Design the seat for a blower's prefilter on the roof of a laboratory safety cabinet. We build 400 cabinets a year, with one seat each.

- The pleated filter is 205 x 385 mm and 47 high, with a card rim 10 mm wide. It is changed from above by hand, without tools.
- Suction pulls it down; air must not pass round its rim.
- The seat stands on a 304 box, 212 x 392 mm outside, whose top has a centred window of 190 x 370. Both are passivated after welding.
- The seat may rise 31 mm above the box, to stay below the cabinet's top edge.
- Free room from the filter's centre: 113 mm left, 110 right (107 at two screw heads, 52 to 60 mm above the box), 201 forward, 205 rearward.
- With the filter out, a 12 mm test finger must not reach the blower below.
- Air flow is 0.18 m³/s.

Seat and finger guard can be one piece: a pan of 212 x 392 x 30 mm with a slotted floor, laser cut and bent from 1.5 mm 304 to suit the box it is welded to.

The walls leave 2 mm round the filter, enough to drop it in and still keep it in place. They stand 28.5 mm above the floor, so the 47 mm filter is 18.5 mm proud and can be gripped. Suction holds it down, so there are no clips.

The floor has 51 slots, 119 x 8.5 mm, in three rows. A 12 mm finger cannot enter them. The slotted field measures 184.5 x 365 mm and ends where the filter's card rim begins, so even with the filter pushed to one side, 8 mm of the rim lies on plain metal and seals there.

Webs of 2.5 mm and bridges of 4 mm keep the floor open: 51 slots of 996 mm² make 0.051 m², and 0.18 / 0.051 = 3.5 m/s. The corners are welded tight.

The model, in CadQuery:

```python
"""Intake frame. The prefilter stands proud of its rim, and suction seats it."""

import cadquery as cq

T = 1.5
INTAKE = (212, 392, 30)


def pan(length, width, depth, t):
    """A sheet with four walls folded up, their corners closed for welding."""
    half = (length / 2 - t, width / 2 - t)
    box = cq.Workplane("XY").box(2 * (half[0] - t), 2 * (half[1] - t), t, centered=(True, True, False))
    for quarter in range(4):
        i, j = quarter % 2, 1 - quarter % 2
        x, y = half[i] - t, half[j] - t
        bend = (
            cq.Workplane("XZ")
            .moveTo(x - 1, 0)
            .lineTo(x, 0)
            .tangentArcPoint((x + 2 * t, 2 * t), relative=False)
            .lineTo(x + 2 * t, 2 * t + 1)
            .lineTo(x + t, 2 * t + 1)
            .lineTo(x + t, 2 * t)
            .tangentArcPoint((x, t), relative=False)
            .lineTo(x - 1, t)
            .close()
            .extrude(y, both=True)
        )
        foot = 2 * t + 0.5
        wall = (
            cq.Workplane("XY")
            .box(t, 2 * (half[j] - 0.1), depth - foot, centered=(False, True, False))
            .translate((half[i], 0, foot))
        )
        box = box.union(bend.union(wall).rotate((0, 0, 0), (0, 0, 1), 90 * quarter))
    return box


slots = (
    cq.Workplane("XY")
    .rarray(11, 123, 17, 3)
    .slot2D(119, 8.5, 90)  # keeps fingers from the blower
    .extrude(T)
)
frame = pan(*INTAKE, T).cut(slots)

result = frame
```
